This is the pressure tube of an oil cylinder that helps to hold up a robot's arm. We need 500 a year.

- A piston with a 70 mm seal slides in it. Measured from the tube's rear end, the piston works between 12 and 367 mm.
- The tube is 382 mm long. A 19 mm thick flange sits round its rear end, flush with it. The front 10 mm sit in a port block, whose own 70 mm bore carries on in line. Both are permanently joined to the tube and are bored to suit its outside.
- A 5 mm long spigot centres the rear eye in the bore.
- Screw heads on the flange limit the outside diameter to 105 mm.
- Oil in front of the piston works at 205 to 235 bar. A disc bursts at 315 bar. The oil also stretches the tube with 61 kN in work.
- The outside gets dust and water.

The pressure at which the disc bursts sets the wall. I start from seamless S355 tube of 88.9 x 12.5, a stock size that is easy to weld to the flange and the port block. Its inside of 63.9 leaves 3.05 mm a side to bring the bore to 70, and the finished wall is 9.45 mm. The wall of such tube may be 12.5% thin, which takes 1.6 mm of that. A 10 mm wall could come at 8.75, with an inside of 71.4, and the bore would not clean up. At 315 bar the hoop stress at the bore is 31.5 x (44.45² + 35²) / (44.45² − 35²) = 134 MPa, against a yield of 355. The pull of 61 kN adds 26 MPa along the tube.

Welding draws a bore out of round, so the tube is sawn over length and bored first. After welding, its end is faced together with the flange and it is honed right through with the block. That lets the seal pass the joint without a step when the piston goes in. The tube stays plain, with no ports or threads in its wall; the oil enters through the block. The outside is painted after welding.

The part in FreeCAD (millimetres):

```python
"""Barrel. Z runs forward along the bore from the middle of the rear eye's bearing; the tube's rear end is at z = 66."""

import FreeCAD as App
import Part
from FreeCAD import Vector

BORE = 70
BARREL_D = 88.9
BARREL_X = (66, 448)

rear = Vector(0, 0, BARREL_X[0])
length = BARREL_X[1] - BARREL_X[0]

outside = Part.makeCylinder(BARREL_D / 2, length, rear)
inside = Part.makeCylinder(BORE / 2, length, rear)

result = outside.cut(inside)
Part.show(result)
```
